- Gripping surface between a metal pressure pad and the top of a filled bag.
- Pad: a flat plate, 250 x 170 mm, with 30 mm corner radii.
- Four M6 flat-head screws, sunk into the pad's face on a 96 x 30 mm rectangle round its centre, must stay within reach of a key.
- The pad presses with 483 N. In a hard stop this surface must hold at least 290 N sideways without slipping.
- Bags are paper or woven plastic, dusty and sometimes greasy with feed.
- Needed: 600 a year, plus spares.

Holding 290 N under 483 N asks for a friction of 0.6, which bare metal on a dusty bag won't give. Rubber can, though the figure needs a test on real bags. I choose NBR because it stands the fats in feed.

The facing covers the whole pad, 250 x 170 mm with the same 30 mm corners, so no metal edge touches the bag. The pressure is only about 12 kPa, so 3 mm sheet is enough.

Four 16 mm holes leave the screw heads free, which are about 13 mm across. The pad can then come off with its facing still glued on. A flat shape in sheet rubber suits a steel-rule die: one stroke cuts outline and holes, and the tool is cheap enough for 600 a year.

The model, in CadQuery:

```python
"""Pad facing. Rubber that grips the bag; its holes leave the pad's screws free."""

import cadquery as cq

GUIDED_BOLTS = (96, 30)
PAD = (250, 170, 6.35)
PAD_FACING = 3

PAD_CORNER, FACING_HOLE = 30, 16

result = (
    cq.Workplane("XY")
    .box(PAD[0], PAD[1], PAD_FACING, centered=(True, True, False))
    .edges("|Z")
    .fillet(PAD_CORNER)
    .faces(">Z")
    .workplane()
    .rarray(*GUIDED_BOLTS, 2, 2)
    .hole(FACING_HOLE)
)
```
